Twelve tool forks stand in a row on this bar at 90 mm pitch, each carrying 15 N with its tool axis 68 mm ahead of the fork's heel and taking up to 100 N fore or aft; 300 bars are needed a year. With y measured back from the line of the heels, each fork has two M5 screws at y −6 and two 3 mm dowels at y −14, both pairs 36 mm apart, and tools 80 mm across hang down past the bar, so it must stay behind y −28. A 344 mm wide slide plate lies on top from y 21 to a shoulder at y 52, its seat 2 mm above the forks' undersides, with seven M6 screws from above at y 35, 45 mm apart; beyond the plate the bar's ends may bend down by 0.2 mm at most.

Bending decides the thickness. The plate lies on top, so the bar's ends hang from the outermost screws, 135 mm from the middle, and four tools on each side pull down 90 to 360 mm beyond them. In aluminium, 75 x 20 mm drops 0.21 mm at the ends with its own weight included; 15 mm thick, it would drop 0.48 mm. As drawn, the bar thus misses the 0.2 mm limit by 0.01 mm. Before it is made, it must become 22 mm thick, with the extra 2 mm added underneath; it then drops 0.16 mm.

I saw 6061-T6 flat to 1,060 mm, mill it all over and anodise it. The faces and holes that place the forks share one set-up, so the pitch does not depend on re-clamping.

A rebate 23 mm wide and 2 mm deep along the front forms the forks' seat. Its shoulder stands just behind their heels and backs up the dowels. The front edge ends at y −23, 5 mm clear of the largest tool, and has a 5 mm bevel underneath.

The dowel holes are 2.98 mm for a press fit. All holes go through, and the M5 and M6 threads are cut directly in the bar.

CAD program (build123d, mm):

```python
"""Fork bar."""

from build123d import *

SIDES = (-1, 1)
POCKETS, PITCH = 12, 90
BAR_L, BAR_W = 1060, 75
BAR_T, BAR_BEVEL = 20, 5  # a full rack bends the bar's ends down by 0.21
REBATE_W, REBATE_D = 23, 2
SHOULDER_Y = -54
BOLTS, BOLT_PITCH, BOLT_Y = 7, 45, -19
FORK_SCREW_X = 18
FORK_SCREW_Y = -6
PIN_D = 3
PIN_Y = -14
PIN_PRESS = 0.02


def row(count, pitch):
    """Evenly spaced places, centred on zero."""
    return [(i - (count - 1) / 2) * pitch for i in range(count)]


FORK_XS = row(POCKETS, PITCH)
FORK_SCREWS = [(x + s * FORK_SCREW_X, FORK_SCREW_Y) for x in FORK_XS for s in SIDES]
FORK_PINS = [(x, PIN_Y) for x, _ in FORK_SCREWS]
BOLT_XS = row(BOLTS, BOLT_PITCH)

with BuildPart() as bar:
    with Locations((0, -REBATE_W)):
        Box(BAR_L, BAR_W, BAR_T, align=(Align.CENTER, Align.MIN, Align.MIN))
    chamfer(edges().filter_by(Axis.X).group_by(Axis.Z)[0].sort_by(Axis.Y)[0], BAR_BEVEL)
    with Locations((0, 0, BAR_T)):
        Box(BAR_L, REBATE_W, REBATE_D, align=(Align.CENTER, Align.MAX, Align.MAX), mode=Mode.SUBTRACT)
    with Locations(FORK_SCREWS):
        Hole(5 / 2)
    with Locations(FORK_PINS):
        Hole((PIN_D - PIN_PRESS) / 2)
    with Locations([(x, BOLT_Y - SHOULDER_Y) for x in BOLT_XS]):
        Hole(6 / 2)

result = bar.part
```
